This is the body of a greased three-jaw air gripper, 1,200 a year, with heights counted from the mounting face, 20 mm below its joint with an 80 mm round cover. It guides three hardened steel jaws at 90°, 210° and 330°, each 14.92 mm wide with three 15° ribs a side centred at 46.2, 50.2 and 54.2 mm, 21.2 mm over the ribs, its underside at 44.4 mm, starting 14.5 mm out when open and loaded by 480 N inward at 164 mm. A 56.8 mm piston rises 8 mm to a stop at 38.6 mm under up to 6.5 bar, on a 15.98 mm stem whose three-armed head, 45 mm across, sinks to 43.6 mm; three M6 screws pass on a 70 mm circle midway between the jaws, two M5 fittings bring the air, and the gripper may weigh 1.2 kg and fill a 115 mm circle.

The mass limit points to aluminium, and steel jaws sliding in it need a hard surface. I choose 7075-T6, turned from bar, milled and hard anodised, with the bores honed last.

The guide grooves are cut straight into the body. A 96 mm head gives each open jaw about 31 mm of guided length, so the finger's 480 N × 114 mm = 55 N m spreads to about 25 MPa on the flanks. Below the head the body is 80 mm across, like the cover.

The cylinder is 57 mm, which keeps the piston's rim off the wall. The stem runs in a 16 mm bore. A boss hanging from the cylinder's roof makes that guide 9 mm long without adding height, and a seal groove lies above it.

Pockets in the slot floors go down to 43 mm, 0.6 mm under the sunken arms, and leave 4.4 mm above the cylinder. Three flats with round recesses make room for the heads of the M6 screws.

CAD program (CadQuery, mm):

```python
"""Housing."""

import math
import cadquery as cq

JAWS = (90, 210, 330)  # directions of the slots
FLANKS = (30, 150, 270)  # directions of the flanks between them
SENSED = JAWS[1:]  # jaws with a switch cam and a sensor bracket
EDGE = 0.3  # broken edges and lead-ins
PITCH = {2.5: 0.45, 3: 0.5, 5: 0.8, 6: 1, 8: 1.25}
CORE = {2.5: 2.05, 3: 2.5, 5: 4.2, 6: 5, 8: 6.8}
POINT = 140  # of the drills
BARREL_D, HEAD_D = 80, 96
JOINT_Z, HEAD_Z, LEDGE_Z, BEVEL_Z, TOP_Z = 20, 39.5, 46.5, 57.5, 63
FLAT_R, WALL_R, BEVEL_ANGLE = 40.2, 35, 30
RECESS_R, RECESS_BLEND, LEDGE_BLEND, HEAD_EDGE = 6, 2, 0.4, 0.5
MOUNT_R = 35
MOUNT_D = 6.8
PUSHER_R, PUSHER_D, PUSHER_Z = 22, 9, 44  # guide bores of the optional pusher
LOCK_Z, LOCK_SINK_D = 52.7, 3.8  # M3 from each recess into its pusher bore
DUST_Y, DUST_Z, DUST_DEPTH, DUST_SEAT_D, DUST_SEAT_X = 10.3, 59, 5, 3.6, 46.2  # M2.5 for the optional dust cover
SLOT_W, FLOOR_Z = 15, 44.2
RIB_Z, RIB_PITCH, RIBS = 46.2, 4, 3
GROOVE_DEPTH, GROOVE_TIP, FLANK_ANGLE = 3.25, 1.3, 15
SIDE_PLAY = 0.04
TIP_PLAY = 0.15
GROOVE_R, TOOTH_R, MOUTH_EDGE = 0.4, 0.6, 0.25  # in the housing
CHANNEL_W, CHANNEL_Z = 6.6, 43  # for the lug of the switch cam
TOE_POCKET_W, TOE_POCKET_X = 11.2, 20  # as deep as the channel
BORE_D, ROOF_Z, BORE_LEAD = 57, 38.6, (0.4, 1.2)
BOSS_D, BOSS_Z = 19, 30.5
STEM_BORE_D, STEM_LIP_D, STEM_ROOM_D = 16, 16.2, 17.2
STEM_GROOVE_D = 19
STEM_GROOVE_W = 2.15
STEM_SEAL_Z = 40.9
PORT_A, PORT_B = 255, 285
PORT_Z, PORT_SEAT_D, PORT_SEAT_R, PORT_THREAD, PORT_END_R = 26.5, 9, 39.5, 4.6, 31.8  # M5, for the 4 mm stud of a plug or fitting
AIR_D, AIR_R = 2.5, 33.3  # upright drillings
CROSS_Z, CROSS_SEAT_D, CROSS_SEAT_R, CROSS_THREAD, CROSS_END_R = 39.2, 4.4, 39.3, 4, 25  # its end lies open in the cylinder's roof
SCREW_R, SCREW_ANGLES = 34.5, (12, 62, 118, 168, 192, 242, 298, 348)
SCREW_THREAD = 7
PIN_ANGLES = (0, 176)
PIN_D = 3
PIN_IN = 5
PIN_PRESS = 0.02
SWITCH_X, SWITCH_Y, SWITCH_D, SWITCH_SLIT, SWITCH_Z = 35, 3.5, 4.2, 2.6, 38
SEAT_FLAT_X = 38
BRACKET_X = 35.5
BRACKET_W, BRACKET_H, BRACKET_R, BRACKET_PLAY = 19, 15.6, 1.5, 0.2
BRACKET_Z = HEAD_Z - BRACKET_PLAY - BRACKET_H / 2
SENSOR_X = 40.5
SENSOR_PASS_D = 8.3
SENSOR_Z, SENSOR_WINDOW_D = 42.5, 6.5  # a shoulder under the channel stops the switch 0.8 short of the lug
BRACKET_SCREW_Y, BRACKET_SCREW_PITCH, BRACKET_THREAD = 6.5, 7.5, 4.6
PLATE_D = 32.8
PLATE_Z = 61.9
PLATE_GAP = 0.3
PLATE_SCREW_R = 13
PLATE_THREAD = 4.8
JAW_W = SLOT_W - 2 * SIDE_PLAY


def polar(r, angle, across=0):
    """x and y of a point r out in the direction angle, and across to its left."""
    c, s = math.cos(math.radians(angle)), math.sin(math.radians(angle))
    return r * c - across * s, r * s + across * c


def facing(angle, r, z, across=0):
    """A plane that looks outward in the direction angle; its x lies level and its y points up."""
    return cq.Plane((*polar(r, angle, across), z), (*polar(0, angle, 1), 0), (*polar(1, angle), 0))


def level(z, angle=0):
    """A level plane at height z whose x points in the direction angle."""
    return cq.Plane((0, 0, z), (*polar(1, angle), 0), (0, 0, 1))


def over(x, y, z):
    return cq.Plane((x, y, z), (1, 0, 0), (0, 0, 1))


def under(x, y, z):
    return cq.Plane((x, y, z), (1, 0, 0), (0, 0, -1))


def cone_of(d):
    """Height of a drill's point."""
    return d / 2 / math.tan(math.radians(POINT / 2))


def drilled_for(thread, depth):
    """Depth of the core hole under a blind thread."""
    return depth + 1.7 * PITCH[thread]


def hole(places, *steps, point=True, lead=0):
    """A stepped hole down from each plane, to subtract. steps: (diameter, depth), widest first; lead: its chamfer."""
    mouth = steps[0][0] / 2
    outline, top = [(0, 0), (mouth + lead, 0)], lead
    for d, depth in steps:
        outline += [(d / 2, -top), (d / 2, -depth)]
        top = depth
    outline.append((0, -top - point * cone_of(steps[-1][0])))
    tool = cq.Workplane("XZ").polyline(list(dict.fromkeys(outline))).close().revolve(360, (0, 0, 0), (0, 1, 0))
    return tool.newObject([tool.val().moved(cq.Location(place)) for place in places])


def tapped(places, thread, depth, lead=0):
    """Blind threads, each over its core hole."""
    return hole(places, (thread, depth), (CORE[thread], drilled_for(thread, depth)), lead=lead)


def slot_section():
    """Corners of the guide as (across, height, radius), up its right side and down its left. The lowest flank runs into the bottom."""
    slope = math.tan(math.radians(FLANK_ANGLE))
    wall, root, deepest = SLOT_W / 2, JAW_W / 2 + TIP_PLAY, SLOT_W / 2 + GROOVE_DEPTH
    tip = GROOVE_TIP / 2
    half = {y: tip + (deepest - y) * slope for y in (wall, root, deepest)}
    heights = [RIB_Z + k * RIB_PITCH for k in range(RIBS)]
    right = [corner for z in heights for corner in (
        (root, z - half[root], TOOTH_R), (deepest, z - tip, GROOVE_R), (deepest, z + tip, GROOVE_R), (root, z + half[root], TOOTH_R))]
    right = [(deepest - (RIB_Z - tip - FLOOR_Z) / slope, FLOOR_Z, 0), *right[1:-1],
             (wall, heights[-1] + half[wall], TOOTH_R), (wall, TOP_Z, 0)]
    return right + [(-y, z, r) for y, z, r in reversed(right)]


def rounded_outline(corners):
    """A face through corners (x, y, radius)."""
    face = cq.Face.makeFromWires(cq.Wire.makePolygon([(x, y, 0) for x, y, r in corners], close=True))
    for radius in sorted({r for x, y, r in corners if r}):
        vertices = face.Vertices()
        face = face.fillet2D(radius, [
            min(vertices, key=lambda v: math.hypot(v.X - x, v.Y - y)) for x, y, r in corners if r == radius])
    return face


def fixing_side(angle):
    """The side of a slot on which its bracket is screwed on: that of the air ports."""
    return 1 if angle == SENSED[0] else -1


def flank_room():
    """The room over a ledge, blended into it along the wall and round the recess."""
    height = TOP_Z - LEDGE_Z
    return (
        cq.Workplane(origin=(WALL_R, 0, LEDGE_Z))
        .box(HEAD_D / 4, HEAD_D, height, centered=(False, True, False))
        .union(cq.Workplane(origin=(MOUNT_R, 0, LEDGE_Z)).circle(RECESS_R).extrude(height))
        .edges("|Z")
        .filter(lambda e: abs(e.Center().x - WALL_R) < 0.1 and abs(e.Center().y) < 2 * RECESS_R)
        .fillet(RECESS_BLEND)
        .edges("<Z")
        .filter(lambda e: e.Center().x < WALL_R + 0.1)
        .fillet(LEDGE_BLEND)
    )


def on_mouth(edge, angle):
    """Whether an edge lies in the round outside of the head, at the mouth of a slot or on the rim beside it."""
    p = facing(angle, 0, 0).toLocalCoords(edge.positionAt(0.5))
    return (
        p.z > 0
        and abs(math.hypot(p.x, p.z) - HEAD_D / 2) < 0.01
        and p.y > FLOOR_Z - 0.1
        and abs(p.x) < SLOT_W / 2 + GROOVE_DEPTH + 0.1
        and math.hypot(abs(p.x) - DUST_Y, p.y - DUST_Z) > DUST_SEAT_D / 2 + 0.1  # not the thread for the dust cover
    )


def bracket_screw_places(angle, r):
    return [facing(angle, r, BRACKET_Z + up * BRACKET_SCREW_PITCH / 2, fixing_side(angle) * BRACKET_SCREW_Y) for up in (1, -1)]


barrel, head, bore, stem, lip, boss = (d / 2 for d in (BARREL_D, HEAD_D, BORE_D, STEM_BORE_D, STEM_LIP_D, BOSS_D))
groove_low, groove_high = STEM_SEAL_Z - STEM_GROOVE_W / 2, STEM_SEAL_Z + STEM_GROOVE_W / 2
bevel = math.tan(math.radians(BEVEL_ANGLE))
flank_cut = flank_room()
slot = cq.Solid.extrudeLinear(rounded_outline(slot_section()), cq.Vector(0, 0, head))

# Turned body with cylinder, stem guide and seal groove
housing = (
    cq.Workplane("XZ")
    .polyline([
        (bore + BORE_LEAD[0], JOINT_Z), (barrel, JOINT_Z), (barrel, HEAD_Z), (head - EDGE, HEAD_Z), (head, HEAD_Z + EDGE),
        (head, TOP_Z - HEAD_EDGE), (head - HEAD_EDGE, TOP_Z), (lip, TOP_Z), (lip, groove_high), (STEM_GROOVE_D / 2, groove_high),
        (STEM_GROOVE_D / 2, groove_low), (stem, groove_low), (stem, BOSS_Z + EDGE), (stem + EDGE, BOSS_Z), (boss - EDGE, BOSS_Z),
        (boss, BOSS_Z + EDGE), (boss, ROOF_Z), (bore, ROOF_Z), (bore, JOINT_Z + BORE_LEAD[1]),
    ])
    .close()
    .revolve(360, (0, 0, 0), (0, 1, 0))
)

# Flanks: flat, ledge with recess, bevel
for angle in FLANKS:
    housing = housing.cut(
        cq.Workplane(facing(angle, FLAT_R, HEAD_Z)).box(HEAD_D, TOP_Z, head, centered=(True, False, False)))
    housing = housing.cut(flank_cut.rotate((0, 0, 0), (0, 0, 1), angle))
    housing = housing.cut(
        cq.Workplane(facing(angle - 90, 0, 0))
        .polyline([(WALL_R, BEVEL_Z), (WALL_R, TOP_Z), (WALL_R - (TOP_Z - BEVEL_Z) * bevel, TOP_Z)]).close()
        .polyline([(FLAT_R, LEDGE_Z - EDGE), (FLAT_R, LEDGE_Z), (FLAT_R - EDGE, LEDGE_Z)]).close()
        .extrude(head, both=True))

# Top face: seat of the plate and its threads, pusher bores, mounting holes
housing = (
    housing
    .cut(hole([over(0, 0, TOP_Z)], (PLATE_D + 2 * PLATE_GAP, TOP_Z - PLATE_Z), point=False))
    .cut(tapped([over(*polar(PLATE_SCREW_R, a), PLATE_Z) for a in FLANKS], 2.5, PLATE_THREAD))
    .cut(hole([over(*polar(PUSHER_R, a), TOP_Z) for a in FLANKS], (PUSHER_D, TOP_Z - PUSHER_Z), lead=EDGE))
    .cut(hole([over(*polar(MOUNT_R, a), LEDGE_Z) for a in FLANKS], (MOUNT_D, LEDGE_Z - JOINT_Z), lead=EDGE))
    .cut(hole([facing(a, MOUNT_R, LOCK_Z) for a in FLANKS], (3, MOUNT_R - PUSHER_R), point=False))
    .cut(hole([facing(a, MOUNT_R - RECESS_R + 1, LOCK_Z) for a in FLANKS], (3, 2), point=False, lead=(LOCK_SINK_D - 3) / 2 + 1))
)

# Threads for a dust cover, beside each slot
dust = [(a, side * DUST_Y) for a in JAWS for side in (1, -1)]
housing = (
    housing
    .cut(hole([facing(a, DUST_SEAT_X + 2, DUST_Z, y) for a, y in dust], (DUST_SEAT_D, 2), point=False))
    .cut(tapped([facing(a, DUST_SEAT_X, DUST_Z, y) for a, y in dust], 2.5, DUST_DEPTH))
)

# Seats of the sensor brackets
bracket = (
    cq.Sketch()
    .rect(BRACKET_W + 2 * BRACKET_PLAY, BRACKET_H + 2 * BRACKET_PLAY)
    .vertices()
    .fillet(BRACKET_R + BRACKET_PLAY)
)
for angle in SENSED:
    housing = (
        housing
        .cut(cq.Workplane(facing(angle, SEAT_FLAT_X, JOINT_Z)).box(BARREL_D / 2, HEAD_Z - JOINT_Z, head, centered=(True, False, False)))
        .cut(cq.Workplane(facing(angle, BRACKET_X, BRACKET_Z)).placeSketch(bracket).extrude(SEAT_FLAT_X - BRACKET_X))
        .cut(hole([under(*polar(SENSOR_X, angle), JOINT_Z)],
                  (SENSOR_PASS_D, SENSOR_Z - JOINT_Z), (SENSOR_WINDOW_D, FLOOR_Z - JOINT_Z), point=False))
        .cut(tapped(bracket_screw_places(angle, BRACKET_X), 2.5, BRACKET_THREAD))
    )

# The two slots for magnetic switches, with their slits
for side in (1, -1):
    housing = (
        housing
        .cut(hole([under(*polar(SWITCH_X, JAWS[0], side * SWITCH_Y), JOINT_Z)], (SWITCH_D, SWITCH_Z - JOINT_Z)))
        .cut(cq.Workplane(facing(JAWS[0], SWITCH_X, JOINT_Z, side * SWITCH_Y))
             .slot2D(2 * (SWITCH_Z - SWITCH_SLIT - JOINT_Z) + SWITCH_SLIT, SWITCH_SLIT, 90)
             .extrude(BARREL_D / 2 - SWITCH_X))
    )

# Air ports and drillings
seat = head - PORT_SEAT_R
housing = housing.cut(hole([facing(a, head, PORT_Z) for a in (PORT_A, PORT_B)],
                           (PORT_SEAT_D, seat), (5, seat + PORT_THREAD), (CORE[5], head - PORT_END_R)))
seat = head - CROSS_SEAT_R
housing = (
    housing
    .cut(hole([facing(PORT_B, head, CROSS_Z)], (CROSS_SEAT_D, seat), (3, seat + CROSS_THREAD), (AIR_D, head - CROSS_END_R)))
    .cut(hole([under(*polar(AIR_R, PORT_A), JOINT_Z)], (AIR_D, PORT_Z - JOINT_Z)))
    .cut(hole([under(*polar(AIR_R, PORT_B), JOINT_Z)], (AIR_D, CROSS_Z - JOINT_Z + 1.5)))
)

# Joint face: threads and centring pins of the cover
housing = (
    housing
    .cut(tapped([under(*polar(SCREW_R, a), JOINT_Z) for a in SCREW_ANGLES], 3, SCREW_THREAD))
    .cut(hole([under(*polar(SCREW_R, a), JOINT_Z) for a in PIN_ANGLES],
              (PIN_D - PIN_PRESS, PIN_IN), (PIN_D - 0.2, PIN_IN + 1), lead=EDGE))
)

# Toothed slots with broken edges at their mouths, and the toe pocket and the cam channel in their floors
channel = (
    cq.Sketch()
    .push([(TOE_POCKET_X / 2, 0)])
    .slot(TOE_POCKET_X, TOE_POCKET_W)
    .reset()
    .push([(head / 2, 0)])
    .rect(head, CHANNEL_W)
    .reset()
    .circle(STEM_ROOM_D / 2)
    .clean()
)
for angle in JAWS:
    housing = (
        housing
        .cut(cq.Workplane(obj=slot.moved(cq.Location(facing(angle, 0, 0)))))
        .edges()
        .filter(lambda e: on_mouth(e, angle))
        .chamfer(MOUTH_EDGE)
    )
    housing = housing.cut(
        cq.Workplane(facing(angle, 0, 0))
        .polyline([(0, TOP_Z - EDGE - SLOT_W / 2), (SLOT_W / 2 + EDGE, TOP_Z), (-SLOT_W / 2 - EDGE, TOP_Z)])
        .close()
        .extrude(head))
    housing = housing.cut(cq.Workplane(level(CHANNEL_Z, angle)).placeSketch(channel).extrude(RIB_Z - CHANNEL_Z))
housing = housing.cut(hole([over(0, 0, CHANNEL_Z)], (STEM_LIP_D, 1), point=False, lead=EDGE))

result = housing
```
